Housing of a folding handle, sunk into the side wall of a 117 kg box. Four per box, 12,000 a year, visible, indoors.

Datum, in mm: middle of the wall's opening, on the wall's outer face.

- Wall: 1.5 thick. Opening 95 wide, 58 high, crossed 20.3 above its middle by a slot 100 x 9.5, whose ends are to shut in the handle's pin. M4 nuts behind the wall at 100 x 66.
- Pin: 5 across, 99 long, 20.3 up and 3 behind the datum.
- Bail: 88 wide, 6 thick, back level with the pin's axis. It hangs 46 below the pin when folded, and must stop at about 92°. Fingertips must get behind it.
- Return spring on the pin: a 0.8 wire leg points inward, 22 left of the middle and 3.2 below the axis.
- Load: 340 N upward, 41 out from the pin.
- Room: 30 outside the wall, 34 inward.

Pocket, pin bosses, stops and flange in one piece, 12,000 times a year, suit a zinc die casting. Walls are 2 mm with 2° of draft. The bores for the pin are drilled afterwards, so the die needs no slides for them. The casting is chromed.

The pocket is 90 x 53 mm and 14 mm deep. The folded bail lies on two ribs, flush with the flange, and 8 mm stays free behind it for fingertips. The flange stands out only 3 mm.

The opened bail props itself on the pocket's upper wall, 6 mm out from the pin. With 340 N at 41 mm the rim takes 340 x 41 / 6 = 2,320 N, and the pin 1,980 N. So the stop is the full width of the pocket, with 13 mm of flange above it. Each boss gives the pin about 4.6 mm of length: 990 / (5 x 4.6) = 43 MPa. The bosses fit the wall's slot, which closes off the bores. A 2.5 mm hole in the floor holds the spring's leg.

The model, in build123d:

```python
"""Handle dish."""

from math import radians, tan
from build123d import *

CLEAR = {3: 3.4, 4: 4.5, 5: 5.5, 6: 6.6, 8: 9}  # clearance holes by thread
DISH_L, DISH_W, DISH_T, DISH_R, DISH_SCREWS = 114, 79, 3, 4, (100, 66)
POCKET_L, POCKET_W, POCKET_R, POCKET_DEPTH = 90, 53, 1.4, 14
CAST_WALL = 2
CAST_DRAFT = 2
CAST_R = 1
CAST_ROOT = 0.4
BAIL_T = 6
BAIL_SWING = 90 + CAST_DRAFT
PIVOT_BORE = 5.1
PIVOT_L = 99
PIVOT_BOSS = (8.5, 8.5)
PIVOT_OUT = DISH_T - BAIL_T
PIVOT_UP = POCKET_W / 2 - BAIL_T * tan(radians(BAIL_SWING / 2))  # swung out, the bail's face lies on the pocket's upper wall
REST_X, REST_L = 32, 5  # ribs on which the folded bail lies
SPRING_WIRE = 0.8
SPRING_R = 3.2
SPRING_X = -22
SPRING_HOLE = 2.5
SINK_D = 9
ROOT_R = 0.8
DRAFT = 1


def drafted(width, length, r, low, high, taper=DRAFT):
    """A block with round corners that narrows from low to high."""
    with BuildPart() as block:
        with BuildSketch(Plane.XY.offset(low)):
            RectangleRounded(width, length, r)
        extrude(amount=high - low, taper=taper)
    return block.part


def pocket_form(wall):
    """The outside of the dish's pocket, or with no wall its room."""
    top = 0 if wall else DISH_T
    with BuildPart() as form:
        with BuildSketch(Plane.XY.offset(top)):
            RectangleRounded(POCKET_L + 2 * wall, POCKET_W + 2 * wall, POCKET_R + wall)
        extrude(amount=DISH_T - POCKET_DEPTH - wall - top, taper=CAST_DRAFT)
        fillet(form.edges().group_by(Axis.Z)[0], ROOT_R + wall)
    return form.part


drilled = True

with BuildPart() as dish:
    add(drafted(DISH_L, DISH_W, DISH_R, 0, DISH_T, CAST_DRAFT))
    fillet(dish.edges().group_by(Axis.Z)[-1], CAST_R)
    add(pocket_form(CAST_WALL))
    with BuildSketch(), Locations((0, PIVOT_UP)):
        RectangleRounded(PIVOT_L, PIVOT_BOSS[0], CAST_R)
    extrude(amount=-PIVOT_BOSS[1], taper=CAST_DRAFT)
    back = dish.faces().filter_by(Plane.XY).sort_by(Axis.Z)[-2]
    fillet(back.inner_wires()[0].edges(), CAST_ROOT)
    add(pocket_form(0), mode=Mode.SUBTRACT)
    with BuildSketch(Plane.XY.offset(DISH_T - POCKET_DEPTH)):
        with Locations((0, (REST_L - POCKET_W - CAST_WALL) / 2)), GridLocations(2 * REST_X, 0, 2, 1):
            Rectangle(CAST_WALL, REST_L)
    extrude(amount=POCKET_DEPTH - BAIL_T, taper=CAST_DRAFT)
    fillet(dish.edges(Select.NEW), CAST_ROOT)
    with Locations((0, 0, DISH_T)), GridLocations(*DISH_SCREWS, 2, 2):
        CounterSinkHole(CLEAR[4] / 2, SINK_D / 2, counter_sink_angle=90)
    with Locations((SPRING_X, PIVOT_UP - SPRING_R + (SPRING_HOLE - SPRING_WIRE) / 2)):
        Hole(SPRING_HOLE / 2)  # anchors the spring
    if drilled:
        with Locations(Plane.YZ), Locations((PIVOT_UP, PIVOT_OUT)):
            Hole(PIVOT_BORE / 2)

result = dish.part
```
